This is the main frame of a small racing quadcopter; everything bolts to it. Datum: the middle of the four motors, nose towards −y, millimetres.

- Motors stand on top at (±43.5, ±34.5). Each has four tapped M2 holes on a 9 mm circle, a shaft clip 3.3 across poking out below, and cooling air that must get out underneath.
- Four M2 standoffs stand at (±8, −19.5) and (±5.5, 26.7), screwed from below.
- A circuit board is held by four M2 screws from above, 18.03 out on the x and y axes. Its USB socket hangs at about (4, −2) and must be reached from below.
- A soft nose hooks under the front edge at y = −34.8.
- A soft bumper caps each arm's tip and takes the knocks.

Worst load: 30 N upwards, 11 mm outboard of any motor axis, with no lasting bend. We can't work carbon sheet. Every gram counts. 200 a year.

The knock decides this part. An arm's root lies about 39.5 mm inboard of the motor, so the lever is 50 mm and the moment 1,500 N mm. An arm 5.5 wide and 2.5 thick sees 1,500/(5.5 × 2.5²/6) = 262 MPa. 7075-T6 yields at about 470, which leaves room for the stress peak at the root; 2 mm sheet would already see 409.

I mill body and arms in one piece from 2.5 mm sheet, so no joint weakens the roots, and I round the corners there.

Each arm ends in a pad 12.6 wide. A cross of 2.6 mm slots between the screw holes lets air through. They are about as wide as the gap between the 3.8 mm screw heads. A 4 mm hole clears the clip.

The board's holes are tapped, which saves nuts; two of them sit in small ears at the sides. A large middle window passes the USB plug and air, and smaller ones at nose and tail save weight.

CAD program (CadQuery, mm):

```python
"""Bottom plate; z = 0 is its underside."""

import math
import cadquery as cq

MOTOR_X, MOTOR_Y = 43.5, 34.5
ARM_ANGLE, ARM_WIDTH = 40, 5.5
PLATE_T = 2.5
FRONT_POST, REAR_POST = (8, -19.5), (5.5, 26.7)
POSTS = [(side * x, y) for x, y in (FRONT_POST, REAR_POST) for side in (-1, 1)]
M2 = 2
M2_CLEAR = 2.2
TAIL_Y = 29.5
PROW_Y = -34.8
PROW = [(4.2, PROW_Y, 1), (8.4, -31.5, 2), (11.2, -20, 6), (11.2, -11, 2.6)]
WAIST, SIDE_TIP = (15.1, 7, 4), (22.1, 0, 3.2)
STERN = [(10.7, 10.6, 2.6), (8.2, TAIL_Y, 2)]
PAD_HALF = 6.3
PAD = [(-10.5, ARM_WIDTH / 2, 5), (-5.2, PAD_HALF, 2), (5.4, PAD_HALF, 1.5)]
PAD_TIP = (9.9, 0, 2)
MOTOR_PCD, CLIP_RELIEF = 9, 4               # 11xx motor mount: 4 x M2 on a 9 mm circle
VENT_W, VENT_ALONG, VENT_ACROSS = 2.6, 14, 9.4      # a cross under each motor lets its cooling air out
WINDOWS = [[(4.8, -15, 2.5), (13.4, -1.5, 3), (13.4, 2, 3), (5.2, 14.6, 2.5)], [(4.6, -32, 1.5), (7, -22.6, 1.5)],
           [(6.6, 20.6, 1.2), (6.2, 23.8, 1.2), (2.6, 23.8, 1), (2.6, 27.3, 1.5)]]
TIE_HOLE, TIE_HOLE_D = (10.2, -11), 2.2
ROTORS = [("front right", -1, -1, -1, 93), ("front left", 1, -1, 1, 69), ("rear left", 1, 1, -1, 114), ("rear right", -1, 1, 1, 62)]
BOARD_PITCH = 25.5


def arm_place(sx, sy):
    """A motor's seat, with x pointing out along its arm."""
    angle = math.radians(ARM_ANGLE)
    turn = math.degrees(math.atan2(sy * math.sin(angle), sx * math.cos(angle)))
    return cq.Location(cq.Vector(sx * MOTOR_X, sy * MOTOR_Y, 0), cq.Vector(0, 0, 1), turn)


def carried(place, x, y, z=0):
    return (place * cq.Location(cq.Vector(x, y, z))).toTuple()[0]


def rounded_outline(corners):
    """A closed outline through corners (x, y, radius)."""
    outline = cq.Workplane("XY")
    for i, (x, y, r) in enumerate(corners):
        corner = cq.Vector(x, y)
        back = (cq.Vector(*corners[i - 1][:2]) - corner).normalized()
        ahead = (cq.Vector(*corners[(i + 1) % len(corners)][:2]) - corner).normalized()
        half_angle = back.getAngle(ahead) / 2
        reach = r / math.tan(half_angle)
        start, end = corner + back * reach, corner + ahead * reach
        middle = corner + (back + ahead).normalized() * (r / math.sin(half_angle) - r)
        outline = outline.lineTo(start.x, start.y) if i else outline.moveTo(start.x, start.y)
        outline = outline.threePointArc((middle.x, middle.y), (end.x, end.y))
    return outline.close()


def both_sides(half):
    return half + [(-x, y, r) for x, y, r in reversed(half)]


def pad_corners():
    return [(u, -v, r) for u, v, r in PAD] + [PAD_TIP] + PAD[::-1]


def bottom_outline():
    front, rear = ([(*carried(arm_place(1, sy), u, v)[:2], r) for u, v, r in pad_corners()] for sy in (-1, 1))
    x, y, r = WAIST
    return rounded_outline(both_sides(PROW + front + [(x, -y, r), SIDE_TIP, WAIST] + rear + STERN))


def motor_cutout():
    """The vent cross, clip relief and screw holes under one motor."""
    return (
        cq.Workplane("XY").slot2D(VENT_ALONG, VENT_W).extrude(PLATE_T)
        .union(cq.Workplane("XY").slot2D(VENT_ACROSS, VENT_W, 90).extrude(PLATE_T))
        .union(cq.Workplane("XY").circle(CLIP_RELIEF / 2).extrude(PLATE_T))
        .union(cq.Workplane("XY").polarArray(MOTOR_PCD / 2, 45, 360, 4).circle(M2_CLEAR / 2).extrude(PLATE_T))
    )


plate = bottom_outline().extrude(PLATE_T)
for half in WINDOWS:
    plate = plate.cut(rounded_outline(both_sides(half)).extrude(PLATE_T))

holes = cq.Workplane("XY")
plate = (
    plate
    .cut(holes.pushPoints([TIE_HOLE, (-TIE_HOLE[0], TIE_HOLE[1])]).circle(TIE_HOLE_D / 2).extrude(PLATE_T))
    .cut(holes.pushPoints(POSTS).circle(M2_CLEAR / 2).extrude(PLATE_T))
    .cut(holes.polarArray(BOARD_PITCH / math.sqrt(2), 0, 360, 4).circle(M2 / 2).extrude(PLATE_T))    # tapped
)

cutout = motor_cutout().val()
for _, sx, sy, *_ in ROTORS:
    plate = plate.cut(cq.Workplane(obj=cutout.moved(arm_place(sx, sy))))

result = plate
```
